A spray pipe collects residue, so one end needs a port through which it can be flushed, drained and cleaned with a rod.

The pipe is a 304 tube, 20 mm outside and 16 mm inside. A clamp grips it from 28 mm behind its end face; keep clear of that.

The port is shut by a bought G1/4 screw plug with 12 mm of thread. It seals on a flat ring 18 mm across and 1.5 mm thick.

A 10 mm cleaning rod must pass.

The liquid is water with plant-protection products at up to 5 bar.

Whoever makes the joint needs the piece to centre itself in the pipe.

Two are made a year.

The piece is a short extension of the pipe with a thread in it. I turn it from 25 mm bar in 304, the same steel as the tube, so the two can be TIG-welded all round and resist the same liquids.

A spigot of 15.9 mm goes 10 mm into the 16 mm bore and centres the piece for welding. It ends 18 mm short of the clamp. An 11.8 mm bore runs right through, which is the core size for G1/4 and lets the cleaning rod pass. On the pipe's axis it would leave a sill of (16 − 11.8) / 2 = 2.1 mm, which holds liquid back in a level pipe. So bore and thread sit 2.1 mm below the axis, and the bore's floor is level with the pipe's. The spigot's wall would stand in the way there, so it is cut away from 5 mm below the axis; the other 258° of its rim still centre the piece. What clings to the pipe after draining is flushed out with clean water and wiped off with a cloth on the rod.

The 18 mm sealing ring sits lower with the port, and reaches 18 / 2 + 2.1 = 11.1 mm from the pipe's axis. So the head keeps the bar's 25 mm diameter, and carries the whole ring with 1.4 mm to spare. It is 14 mm long and threaded all the way. With the ring in place, the screw enters 10.5 mm and can't bottom. It ends 3.5 mm short of the pipe's end face, where the weld comes close to the thread on the low side.

Pressure pushes on the end with only 0.5 × 201 = 100 N. The spigot is turned while the piece is still on the bar. After parting off, the head is gripped in a four-jaw chuck, 2.1 mm off centre, for the bore and the thread; then the spigot's underside is milled away. The welder turns the port's low side to the pipe's underside.

CAD program (OpenSCAD, mm):

```openscad
// Boom plug.
//
// The boom's end, with a G1/4 port through which it is flushed, drained and rodded.
// The spigot's tip lies on z = 0 and the pipe's end face on z = -10; the port opens toward -z, and +y is down.

$fn = 96;
eps = 0.01;

BOOM_D = 20;
BOOM_WALL = 2;
PLUG_HEAD = 14;
PLUG_D = BOOM_D - 2 * BOOM_WALL - 0.1;
PLUG_L = 10;
PLUG_CHAMFER = 0.5;
PLUG_HEAD_D = 25;
PLUG_FLAT = 5;  // the spigot is cut away below its flat, to let the liquid out
TEE_BORE = 11.8;
PORT_DROP = (BOOM_D - 2 * BOOM_WALL - TEE_BORE) / 2;  // brings the bore's floor level with the pipe's
G14 = 13.157;

end = -PLUG_L - PLUG_HEAD;

// The space below the spigot's flat.
module below_flat() {
    translate([-PLUG_D / 2, PLUG_FLAT, -PLUG_L - 1])
        cube([PLUG_D, PLUG_D, PLUG_L + 2]);
}

module spigot() {
    difference() {
        rotate_extrude()
            polygon([
                [0, 0],
                [PLUG_D / 2 - PLUG_CHAMFER, 0],
                [PLUG_D / 2, -PLUG_CHAMFER],
                [PLUG_D / 2, -PLUG_L - eps],
                [0, -PLUG_L - eps]
            ]);
        below_flat();
    }
}

module port() {
    translate([0, PORT_DROP, end - eps])
        cylinder(d = TEE_BORE, h = PLUG_L + PLUG_HEAD + 2 * eps);

    // the thread's bore ends at the spigot
    translate([0, PORT_DROP, -PLUG_L])
        mirror([0, 0, 1])
            cylinder(d = G14, h = PLUG_HEAD + eps);

    // and opens through the head's face below the flat
    intersection() {
        translate([0, PORT_DROP, -PLUG_L - eps])
            cylinder(d = G14, h = 2 * eps);
        below_flat();
    }
}

module boom_plug() {
    difference() {
        union() {
            translate([0, 0, end])
                cylinder(d = PLUG_HEAD_D, h = PLUG_HEAD);
            spigot();
        }
        port();
    }
}

boom_plug();
```
